Cables of a pallet shuttle lie flat on its floor plate and pass through notches in 15 mm steel cross walls, and this piece must keep the steel edge off them and stop them from climbing out of their row. Taking the middle of the notch at floor level as datum, the notch is 48 mm wide and 13 mm high with 8 mm radii at its upper corners, and up to six cables of 3 to 4.5 mm run through it side by side, 6 mm apart, over a width of about 34 mm. It sees vibration, dust and some chain grease but no real load, and 1,600 are needed a year.

The job is to put something soft between a steel edge and cables that vibrate. Nitrile rubber does that and stands the grease.

The piece is an arch that fills the notch, 48 x 13 mm with the same 8 mm corners. Its opening is 38 mm wide, which takes the 34 mm row, and 6 mm high: a 4.5 mm cable passes, and no other can lie on top of it. That leaves legs of 5 mm and a 7 mm crown, stout enough to handle and glue.

It is 10 mm thick in a 15 mm wall, so set in the middle it stays 2.5 mm inside both faces and nothing catches it. The form is the same all through, so it is cut by water jet from 10 mm sheet and needs no mould. A laser would char rubber this thick, and leave soot on the edges that are glued. It is glued in before the floor plate closes the notch.

The part in CadQuery (millimetres):

```python
"""Loom bridge. x runs across the shuttle from its middle, y is the height over the rail, and z runs through the wall from one face of the piece.
The middle of the notch at floor level is at x = 309, y = 9."""

import cadquery as cq

SKIRT_LOW = 5
BELLY_T = 4
FLOOR = SKIRT_LOW + BELLY_T
LOOM_Y = 309
LOOM_NOTCH = (48, 13)
BRIDGE_T = 10
LOOM_WAY = (290, 328, 6)

middle = LOOM_Y
notch = LOOM_NOTCH
way = LOOM_WAY

opening = (
    cq.Workplane("XY", origin=((way[0] + way[1]) / 2, FLOOR, 0))
    .rect(way[1] - way[0], way[2], centered=(True, False))
    .extrude(BRIDGE_T)
    .edges("|Z and >Y")
    .fillet(1)
)

liner = (
    cq.Workplane("XY", origin=(middle, FLOOR, 0))
    .rect(notch[0], notch[1], centered=(True, False))
    .extrude(BRIDGE_T)
    .edges("|Z and >Y")
    .fillet(8)
    .cut(opening)
)

result = liner
```
